The turret's column is an open channel, 90 mm wide, with 7 mm flanges. Motor leads and a cable connector lie inside, and we need a lid over its back.

Measured down from the shoulder axis, a motor box stands out from the column's back and ends at 28. Lower down a motor stands partly inside the channel, its top at 89; it gets hot and must not touch the lid. The flanges have M3 threads 41.5 mm either side of the middle, at 44 and 76. The connector is at 75 and has to be reachable for service. Two potentiometers stand in the channel, 13 mm either side of the middle and down to 42; their backs end 0.5 mm inside the column's back face. No load beyond a hand leaning on it. Dry cabin, 30 a year.

Nothing here asks for more than a flat plate, so the cover is cut by laser from 3 mm 5052 sheet, holes included, and anodised.

A leaning hand sets the thickness. Taken as a strip 54.5 mm wide that rests on the flanges' inner edges, 76 mm apart, a 1.5 mm sheet bends 0.85 mm under 100 N in the middle, and so presses on the potentiometers 0.5 mm behind it. The 3 mm sheet bends 0.11 mm, or 0.21 mm if only half the width carries, and stays clear of them. The screws are M3x8, which leaves 5 mm for the flanges' threads.

It is as wide as the column, 90 mm, and so rests on both flanges. The top edge lies at 28.5, which leaves 0.5 mm to the motor box. The bottom edge lies at 83: that covers the connector's joint at 75 and stays 6 mm above the motor.

Four plain 3.4 mm holes take M3 screws with heads on the outside, since there is room behind the column and plain holes need no more work after the laser. With the screws out, the lid comes straight off and the connector is open. The corners are rounded to 2 mm.

CAD program (FreeCAD, mm):

```python
"""Column cover, drawn lying flat: x runs across the column from its middle, y upward from the shoulder axis, so that all heights below it are negative."""

import FreeCAD as App
import Part
from FreeCAD import Vector

CLEAR = {2: 2.4, 2.5: 2.9, 3: 3.4, 4: 4.5, 5: 5.5}  # ISO 273 medium
COLUMN_HALF = 45
COLUMN_FLANGE = 7
COLUMN_Y = COLUMN_HALF - COLUMN_FLANGE / 2
COLUMN_COVER_Z, COLUMN_COVER_T = (-83, -28.5), 3  # thick enough that a leaning hand doesn't press it onto the potentiometers
COLUMN_COVER_SCREWS = [(y, z) for y in (-COLUMN_Y, COLUMN_Y) for z in (-76, -44)]


def span(u0, u1, v0, v1, height, radius):
    box = Part.makeBox(u1 - u0, v1 - v0, height, Vector(u0, v0, 0))
    corners = [e for e in box.Edges if e.BoundBox.ZLength > height / 2]
    return box.makeFillet(radius, corners)


def discs(points, radius, height):
    return [Part.makeCylinder(radius, height + 2, Vector(x, y, -1)) for x, y in points]


cover = span(-COLUMN_HALF, COLUMN_HALF, *COLUMN_COVER_Z, COLUMN_COVER_T, 2)
cover = cover.cut(discs(COLUMN_COVER_SCREWS, CLEAR[3] / 2, COLUMN_COVER_T))

result = cover
Part.show(result)
```
